Between the copper and the iron of a small pump motor there has to be an insulating lining, one in each of 24 slots: 480,000 a year.

A slot is 60 mm long. Its root is an arc of 3.2 mm radius, centred 38.5 mm from the motor's axis. Two straight sides run inward at 7.5° to the centreline and stop at the tooth tips, 30 mm from the axis, where the slot is 4.2 mm wide.

One hundred enamelled wires of 0.5 mm are drawn in afterwards, and bend sharply over both ends of the core, where they have 22.5 mm of room. A film wedge closes the slot and must lap 3 mm of the lining on both sides. 

The supply is 230 V, and each motor is tested at 1,500 V to earth. The winding's running temperature is still to be measured.

The lining must keep 1,500 V off the iron and take little room from the wires. I cut it from 0.25 mm polyester film and form it hot to a U, so that it keeps the slot's shape while the wires are drawn in. The test puts 1,500 / 0.25 = 6,000 V on each millimetre, well within what the film stands. The liner takes about 7 of the slot's 61 mm².

The U follows the round root and both straight sides, and its legs end at the tooth tips. That gives the wedge a leg to lap on each side, so no wire can slip out between them.

It is 65 mm long, which leaves a 2.5 mm cuff beyond each end of the core. Without the cuff, the wires would bend over the bare edge of the stamped iron. The film's temperature class has to be checked once the winding's temperature is known.

The model, in CadQuery:

```python
"""Slot liner."""

import math
import cadquery as cq

CORE_L = 60
SLOTS = 24
SLOT_IN = 30
SLOT_OUT = 38.5
SLOT_R = 3.2
LINER_T = 0.25
LINER_CUFF = 2.5


def tan(degrees):
    return math.tan(math.radians(degrees))


def polar(radius, degrees):
    return radius * math.cos(math.radians(degrees)), radius * math.sin(math.radians(degrees))


def slot_section(inset):
    """From the slot's mouth round its root and back; the teeth are parallel."""
    side, r = 180 / SLOTS, SLOT_R - inset
    dx, y = polar(r, 90 + side)
    x = SLOT_OUT + dx
    near = y - (x - SLOT_IN) * tan(side)
    return (
        cq.Workplane("XY")
        .moveTo(SLOT_IN, -near)
        .lineTo(x, -y)
        .threePointArc((SLOT_OUT + r, 0), (x, y))
        .lineTo(SLOT_IN, near)
        .close()
    )


length = CORE_L + 2 * LINER_CUFF
liner = slot_section(0).extrude(length).cut(slot_section(LINER_T).extrude(length))

result = liner
```
